Two resin components at up to 22 bar must reach a driven mixer without meeting, each through its own poppet valve; 150 a year. Datum: mixer axis at the underside, y rearward. On top: G1/4 inlets at (±15, −102); stems at (±15, −70) with 11 mm seals and bushes, 8 mm stacked, and M3 cylinder screws at (10, 10) and (−10, −10) from each stem; a stack of 16 mm bearings, 21 mm long, on the mixer axis; motor posts, M4 on a 47.14 mm square. Below: renewable 11 mm valve seats, and a base with M4 screws at x ±24.5, y −85, −46 and 14, an 8 mm spigot, and channels passing (±12.25, −35). A mounting plate at y 30 has M5 screws at x ±14, z 18. Add G1/8 ports for sampling and for flushing each channel. Resin passing the mixer's seal must not reach the bearings.

All the bores must hold their places to each other, so everything is milled in one block of 6061, 60 x 150 x 35 mm, anodised. It is turned over once and clocked in on its through bores, which keeps bearing seat and spigot bore on one axis.

Each inlet drops to a 6.3 mm gallery at z 16, drilled from the front face. The drill's mouth becomes the G1/8 sampling port, so no plug is needed. The two stem bores keep 19 mm of metal between A and B. Seats are pressed in from below, so wear doesn't cost the block. Flushing ports enter from the sides at y −35 and turn down into the channels, beyond the seats.

The 35 mm height leaves 14 mm under the bearings. A 3.3 mm weep hole crosses there at z 8 and lets leaked resin out at both sides.

The part in CadQuery (millimetres):

```python
"""Valve block. A and B each run from an inlet along a gallery and down through a seat; channels in the base take them on to the mixer.
Solvent enters the right channel and purging air the left, behind the seats."""

import cadquery as cq

X, Y, Z = cq.Vector(1, 0, 0), cq.Vector(0, 1, 0), cq.Vector(0, 0, 1)
ORIGIN = cq.Vector(0, 0, 0)


def both(half, about=0):
    return about - half, about + half


def grid(xs, ys, zs):
    xs, ys, zs = (v if isinstance(v, tuple) else (v,) for v in (xs, ys, zs))
    return [cq.Vector(x, y, z) for x in xs for y in ys for z in zs]


THREADS = {3: (3, 0.5, 2.5), 4: (4, 0.7, 3.3), 5: (5, 0.8, 4.2),
           "G1/8": (9.73, 0.907, 8.8), "G1/4": (13.16, 1.337, 11.8)}
BEARING_PRESS = 0.01
LEAD_IN = 0.5
MIX_MOTOR_PITCH = 47.14  # NEMA 23 face
MIX_BEARING = (5, 16, 5)
STEM_SEAL = (5, 11, 4)
VALVE_W, VALVE_Y, VALVE_H = 60, (-120, 30), 35
VALVE_SCREWS = grid(both(14), VALVE_Y[1], 18)
VALVES_X, STEM_Y, INLET_Y, FLUSH_Y, GALLERY_Z = both(15), -70, -102, -35, 16
SEAT_Z = 8
VALVE_SEAT = (STEM_SEAL[1] + 0.03, 5.6, 3)
SPIGOT_PLAY = 0.04
STEM_BUSH = (STEM_SEAL[1] - SPIGOT_PLAY, STEM_SEAL[0], 4)
OUTLETS_X = both(9.5)
PORT_D = 3.3
BASE_SPIGOT = (8, 2.5)
BASE_SCREWS = grid(both(24.5), (-85, -46, 14), 0)
CYLINDER_HOLES = (cq.Vector(10, 10, 0), cq.Vector(-10, -10, 0))
MIX_SPACER = (15.875, 8.8, 11)
DRAIN = (13, 6)
WEEP_Z = 8
MIX_SEAT = 2 * MIX_BEARING[2] + MIX_SPACER[2]


def turned(profile, points, way):
    """A profile of (diameter, height) revolved about way at each point."""
    body = (
        cq.Workplane("XZ")
        .polyline([(d / 2, z) for d, z in profile])
        .close()
        .revolve(360, (0, 0, 0), (0, 1, 0))
        .val()
    )
    return cq.Workplane().newObject([body.moved(cq.Plane(p, normal=way).location) for p in points])


def drill(points, way, d, depth):
    return turned([(0, 0), (d, 0), (d, depth), (0, depth)], points, way)


def point_of(d):
    """Length of a 118 degree drill point."""
    return 0.3 * d


def drill_blind(points, way, d, depth):
    return turned([(0, 0), (d, 0), (d, depth), (0, depth + point_of(d))], points, way)


def tap_blind(points, way, size, depth):
    d, pitch, core = THREADS[size]
    floor = depth + 2.5 * pitch
    return turned([(0, 0), (d, 0), (d, depth), (core, depth), (core, floor), (0, floor + point_of(core))], points, way)


def seat(points, way, d, depth):
    """A bore for a bearing, seal or pilot, with its lead-in."""
    return turned([(0, 0), (d + 2 * LEAD_IN, 0), (d, LEAD_IN), (d, depth), (0, depth)], points, way)


def square(pitch, z=0):
    return grid(both(pitch / 2), both(pitch / 2), z)


def shifted(points, by):
    return [p + by for p in points]


STEMS = grid(VALVES_X, STEM_Y, 0)
CYLINDER_SCREWS = [stem + hole for stem in STEMS for hole in CYLINDER_HOLES]

top, front = Z * VALVE_H, VALVE_Y[0]
flush_x = OUTLETS_X[1] + (VALVES_X[1] - OUTLETS_X[1]) * FLUSH_Y / STEM_Y

p = (
    cq.Workplane("XY", origin=(0, sum(VALVE_Y) / 2, 0))
    .box(VALVE_W, VALVE_Y[1] - VALVE_Y[0], VALVE_H, centered=(True, True, False))
    .edges("|Z")
    .fillet(2)
    .cut(tap_blind(grid(VALVES_X, INLET_Y, VALVE_H), -Z, "G1/4", 9))
    .cut(drill(grid(VALVES_X, INLET_Y, VALVE_H), -Z, 5.2, VALVE_H - GALLERY_Z))
    .cut(tap_blind(grid(VALVES_X, front, GALLERY_Z), Y, "G1/8", 8))
    .cut(drill(grid(VALVES_X, front, GALLERY_Z), Y, 6.3, STEM_Y - front))
    .cut(seat(shifted(STEMS, top), -Z, STEM_SEAL[1], STEM_BUSH[2] + STEM_SEAL[2]))
    .cut(drill(STEMS, Z, 7.8, VALVE_H))
    .cut(seat(STEMS, Z, STEM_SEAL[1], SEAT_Z + VALVE_SEAT[2]))
)
for side in (-1, 1):
    port = grid(side * VALVE_W / 2, FLUSH_Y, GALLERY_Z)
    p = p.cut(tap_blind(port, X * -side, "G1/8", 8))
    p = p.cut(drill_blind(port, X * -side, 6.3, VALVE_W / 2 - flush_x + 2))
p = (
    p.cut(drill(grid(both(flush_x), FLUSH_Y, 0), Z, PORT_D, GALLERY_Z))
    .cut(seat([top], -Z, MIX_BEARING[1] - BEARING_PRESS, MIX_SEAT))
    .cut(drill([top], -Z, DRAIN[0], VALVE_H - DRAIN[1]))
    .cut(drill(grid(-VALVE_W / 2, 0, WEEP_Z), X, PORT_D, VALVE_W))  # what passes the mixer's seal runs out here, under the bearings
    .cut(seat([ORIGIN], Z, BASE_SPIGOT[0], DRAIN[1]))
    .cut(tap_blind(square(MIX_MOTOR_PITCH, VALVE_H), -Z, 4, 11))
    .cut(tap_blind(shifted(CYLINDER_SCREWS, top), -Z, 3, 9))
    .cut(tap_blind(BASE_SCREWS, Z, 4, 9))
    .cut(tap_blind(VALVE_SCREWS, -Y, 5, 14))
)

result = p
```
